This tube is the cylinder of a gas-pressurised car damper, and also the sliding member that guides the wheel. Heights are from its lower end.

- Outside: slides in two PTFE-lined bushes of 40 mm bore, past a rubber wiper, in rain and grit.
- Inside: two pistons run in a 34 mm bore.
- Each end takes a plug that enters 22 mm. Its first 11 mm is threaded M36 x 1. An O-ring, 34.8 mm outside, sits 18 mm in.
- At least 235 mm must stay clear between the plugs; the whole tube may be 285 mm long.
- Pressure: 100 bar between the O-rings.
- Side load: 2,000 N, acting 62 mm above the upper end. At full extension the upper bush's centre is 154 mm below that end.
- Yearly need: 800.

Bending comes first. At the upper bush the moment is 2,000 × (62 + 154) = 432 Nm. With a 34 mm bore in a 40 mm outside the wall is 3 mm and sees 146 MPa. Pressure adds only about 57 MPa of hoop stress. Quenched and tempered 42CrMo4 tube carries both easily.

The threads thin the wall to 2 mm, but there the side load gives only 70 MPa. I let them run out without a relief groove, which would cut deeper. Their crests stand at 35 mm, so the O-ring passes without being cut. A 2 mm cone then leads it into the bore, ending 16 mm in, just short of its seat.

The tube is 281 mm long, which leaves 237 mm between plugs. It is turned, threaded, honed and ground to 39.92 mm, and hard chrome brings it to 39.95, a hard, rust-resistant face for the bushes and wiper. An outer chamfer at the lower end leads it into them.

The part in OpenSCAD (millimetres):

```openscad
// Damper tube.

$fn = 96;

EDGE = 0.5;  // chamfer on turned edges
LEAD_IN = 2;  // length of the 15 degree cones that seals and bushes pass
PLAY = 0.05;  // running and slip fits, off the shaft
CHROME = 0.03;  // hard chrome, on the diameter
FINE = 1;  // pitch of the damper's threads, all put in with thread locker
TUBE_D = 40;
TUBE_BORE = 34;
TUBE_L = 281;
TUBE_THREAD = 36;  // M36 x 1; 2 kN sideways bends the 2 mm wall over it by 70 MPa
TUBE_THREAD_L = 12;
TUBE_RUNOUT = 2;

outside = TUBE_D - PLAY - CHROME;
minor = TUBE_THREAD - FINE;
plain = TUBE_THREAD_L + TUBE_RUNOUT;
eps = 0.01;

// Half section, from [diameter, height] corners.
module section(corners) {
    polygon([for (c = corners) [c[0] / 2, c[1]]]);
}

module mouth() {
    section([
        [0, -eps],
        [TUBE_THREAD, -eps],
        [TUBE_THREAD, TUBE_THREAD_L],
        [minor, TUBE_THREAD_L],
        [minor, plain],
        [TUBE_BORE, plain + LEAD_IN],
        [0, plain + LEAD_IN]
    ]);
}

module tube() {
    rotate_extrude()
        difference() {
            translate([TUBE_BORE / 2, 0])
                square([(outside - TUBE_BORE) / 2, TUBE_L]);
            mouth();
            translate([0, TUBE_L])
                mirror([0, 1])
                    mouth();
            section([
                [outside - 2 * EDGE, 0],
                [outside - 2 * EDGE, -eps],
                [outside + 2 * EDGE, -eps],
                [outside + 2 * EDGE, 2 * LEAD_IN]
            ]);
        }
}

tube();
```
